Uprights stand behind a cabinet's sheet front, one on each side of a top-hung door. The right one also holds a swinging operator's arm. One part should serve both sides.

- Heights count from the lower end, depths from the front face; the upright is 743 mm long, and 70 mm is free beside the door.
- Door side: M5 screws for the pivot at height 725, depth 9.5, and for a 120 N gas spring at 466, depth 28.5. M3 screws for a catch at 83 and 107, depth 25.4.
- Front, 30.5 mm from the right upright's door side: four M6 screws at ±18 mm and heights 223 and 263, into a threaded plate welded inside; a 22 mm cable hole at 124.
- The arm pulls with 100 N m.
- Welded to 1.5 mm sheet.

The arm decides the section. Thin sheet cannot take 100 N m, so a closed tube stands behind it: 70 x 40 x 3 mm in S235, which fills the 70 mm beside the door. Even if the whole moment met the weakest place, the 22 mm cable hole, the stress would stay under 20 MPa.

Tube is sawn to length and drilled in a jig, with no bending. The door-side holes go through both side walls. Left and right are then the same piece, and whichever wall faces the door has its holes. The arm's holes stay unused on the left, hidden by the sheet.

Two 10 mm holes, at heights 207 and 279, let the threaded plate be plug-welded from the front, where a torch can reach. The 3 mm wall holds the catch's M3 threads directly; the pivot and gas spring carry more, so they get rivet nuts in 7 mm holes.

The part in build123d (millimetres):

```python
"""Door jamb, the upright beside the door.

The origin is the middle of the tube, z points up and the front looks to -y: the lower end lies on z = -371.5, the front face on y = -20.
The constants give places in the cabinet: heights from the floor, depths from the sheet's front, widths from the middle.
"""

from build123d import *

WIDTH = 590
SKIN = 1.5
INSIDE = WIDTH / 2 - SKIN
SEAM_Z = 905
DOOR_T = 20
JAMB, JAMB_Z = (70, 40, 3), (SEAM_Z, 1648)
UPPER_X = INSIDE - JAMB[0]
PIVOT_Y = 11
UPPER_PIVOT_Z = 1630
STRUT_FRAME = (30, UPPER_PIVOT_Z - 259)
RIVET_NUTS = {5: (7, 10, 1, 12, 5.5), 6: (9, 13, 1.5, 14, 6.5)}  # hole, head, its height, body and thread
CATCH = (32, 13, 13)
CATCH_PITCH = 24
CATCH_POLES = (11, 9, 0.8)
CATCH_Z = 1000
CATCH_SCREW_Y = (CATCH[1] + CATCH_POLES[2]) / 2
ARM_X = 254
ARM_Z = 1148
ARM_SCREWS = [(x, z) for x in (-18, 18) for z in (-20, 20)]
PLUG_WELD = (10, 36)
CABLE_EXIT_Z = 1029
CABLE_EXIT_D = 22
CLEAR = {3: 3.4, 4: 4.5, 5: 5.5, 6: 6.6, 8: 9, 10: 11}
UP = (0, 0, 1)
LEFT = (-1, 0, 0)
RIGHT = (1, 0, 0)
FRONT = (0, -1, 0)
BACK = (0, 1, 0)
HANGING = (Align.CENTER, Align.CENTER, Align.MAX)


def at(point, z=UP, x=None):
    """A place at point whose z axis points that way."""
    return Location(Plane(point, x or (BACK if z in (LEFT, RIGHT) else RIGHT), z))


def both(size):
    return -size / 2, size / 2


def drill(d, spots, face, depth):
    """Holes into the face that looks that way."""
    with Locations(*[at(spot, face) for spot in spots]):
        Cylinder(d / 2, depth, align=HANGING, mode=Mode.SUBTRACT)


def tube_radius(wall):
    return 2 * wall - 1


def tube(w, h, wall, length):
    """Hollow section along z, about the origin."""
    with BuildSketch() as section:
        RectangleRounded(w, h, tube_radius(wall))
        RectangleRounded(w - 2 * wall, h - 2 * wall, tube_radius(wall) - wall, mode=Mode.SUBTRACT)
    extrude(section.sketch, amount=length / 2, both=True)


w, deep, wall = JAMB
mid_y, mid_z, arm_x = SKIN + deep / 2, sum(JAMB_Z) / 2, ARM_X - (UPPER_X + w / 2)
with BuildPart() as jamb:
    tube(w, deep, wall, JAMB_Z[1] - JAMB_Z[0])
    drill(RIVET_NUTS[5][0], [(w / 2, y - mid_y, z - mid_z) for y, z in ((PIVOT_Y, UPPER_PIVOT_Z), STRUT_FRAME)], RIGHT, w)
    drill(3, [(w / 2, DOOR_T + CATCH_SCREW_Y - mid_y, CATCH_Z + z - mid_z) for z in both(CATCH_PITCH)], RIGHT, w)
    drill(CLEAR[6], [(arm_x + x, -deep / 2, ARM_Z + z - mid_z) for x, z in ARM_SCREWS], FRONT, wall)
    drill(PLUG_WELD[0], [(arm_x, -deep / 2, ARM_Z + s * PLUG_WELD[1] - mid_z) for s in (-1, 1)], FRONT, wall)
    drill(CABLE_EXIT_D, [(arm_x, -deep / 2, CABLE_EXIT_Z - mid_z)], FRONT, wall)

result = jamb.part
```
